- Job: carries the deck's left edge and holds both left wheel servos of a 1.3 kg four-wheeled robot.
- Datum: x = 0 at mid-length, positive forward; z = 0 at the deck's underside; y = 0 on the line of deck screws, positive outward.
- Deck: 152.4 mm long, held by M4 screws at x = -46.5, -12.7, 12.7 and 62.
- Mast screws: M3 heads, 5.6 mm across and 2.4 high, hang below the deck at x = -71 and -56.
- Servos: outputs at x = ±54.5, z = -19.9, pointing outward. Cases are 40.4 × 20 mm, centred at x = ±44.4. Their lugs bear from inside at y = -4.75, with holes 49.5 × 10 mm apart about the case's centre.
- Wheels: inner faces at y = 8.85.
- Floor: z = -53.4; keep 15 mm clear of it.
- Load per servo: 5.4 N from the wheel and 0.39 N m at stall.
- Indoors, dry. One a year.

Two servos must pass through this piece and be screwed to it, so I use a solid bar instead of sheet with brackets. Aluminium bar of 31.75 × 9.5 mm is milled and tapped. Its outer face stays 4.1 mm from the wheels, and its lower edge is 21.6 mm above the floor.

Each servo sits in a notch 40.9 mm wide, open at the bottom, with 0.25 mm to spare at each end. Above it a bridge 9.65 mm deep remains. The lug screws thread straight into the full 9.5 mm thickness, so no nuts are needed near the wheels.

Deck screw holes above a notch go through the bridge; the other two holes are 11 mm deep. The screws are M4 × 8 and reach 6.4 mm into the rail below the 1.6 mm deck; longer than 11.5 mm, they would press on the servos. Two pockets, 6.2 mm wide and 3 deep, clear the mast's screw heads. One lies over a notch and leaves 6.65 mm of bridge. Taking 11 N across the 41 mm notch, the stress there is 11 × 41 / 70 mm³ = 6.4 MPa.

CAD program (CadQuery, mm):

```python
"""Left rail."""

import cadquery as cq

DECK_L, DECK_W, DECK_T = 152.4, 158.8, 1.6
DECK_TOP = 55
DECK_UNDER = DECK_TOP - DECK_T
M4 = 4
SERVO_L, SERVO_W = 40.4, 20
SERVO_AXIS = 10.1  # output from the lead's end of the case
SERVO_MID = SERVO_AXIS - SERVO_L / 2
LUG_PITCH_X, LUG_PITCH_Y = 49.5, 10
WINDOW_L = SERVO_L + 0.5
RAIL_H, RAIL_T = 31.75, 9.5
RAIL_Y = DECK_W / 2 - RAIL_T / 2
RAIL_SCREW_X = 12.7
LEFT_RAIL_SCREWS = (-46.5, -RAIL_SCREW_X, RAIL_SCREW_X, 62)  # the rear one stands ahead of the upright
HOLE_DEPTH = 11
POCKET_D, POCKET_DEPTH = 6.2, 3  # room for the heads of the left upright's screws
WHEEL_D = 67
AXLE_X = 54.5
AXLE_Z = WHEEL_D / 2
UPRIGHT_W = 25.4
UPRIGHT_T = 6.35
MAST_X = -DECK_L / 2 + UPRIGHT_W / 2
RIGHT_OUT = -55
FOOT_PITCH = 15


def lug_holes():
    return [(SERVO_MID + sx * LUG_PITCH_X / 2, sy * LUG_PITCH_Y / 2) for sx in (-1, 1) for sy in (-1, 1)]


UPRIGHT_Y = (RIGHT_OUT + UPRIGHT_T / 2, RAIL_Y)
FOOT_SCREWS = [(MAST_X + s * FOOT_PITCH / 2, y) for y in UPRIGHT_Y for s in (-1, 1)]
RAIL_NOTCH_X = AXLE_X + SERVO_MID
RAIL_BRIDGE = DECK_UNDER - AXLE_Z - SERVO_W / 2 - 0.25
RAIL_LUG_HOLES = [(end * (AXLE_X + x), AXLE_Z - DECK_UNDER + z) for end in (-1, 1) for x, z in lug_holes()]
RAIL_POCKETS = [x for x, y in FOOT_SCREWS[2:]]


def over_notch(x):
    return abs(abs(x) - RAIL_NOTCH_X) < WINDOW_L / 2


screws = LEFT_RAIL_SCREWS
pockets = RAIL_POCKETS

notches = (
    cq.Workplane("XY", origin=(0, 0, -RAIL_BRIDGE))
    .pushPoints([(-RAIL_NOTCH_X, 0), (RAIL_NOTCH_X, 0)])
    .rect(WINDOW_L, RAIL_T)
    .extrude(-RAIL_H)
)
lugs = cq.Workplane("XZ").pushPoints(RAIL_LUG_HOLES).circle(M4 / 2).extrude(RAIL_T, both=True)

bar = cq.Workplane("XY").rect(DECK_L, RAIL_T).extrude(-RAIL_H).cut(notches).cut(lugs)
for x in screws:
    bar = bar.pushPoints([(x, 0)]).hole(M4, RAIL_BRIDGE if over_notch(x) else HOLE_DEPTH)
bar = bar.pushPoints([(x, 0) for x in pockets]).hole(POCKET_D, POCKET_DEPTH)

result = bar
```
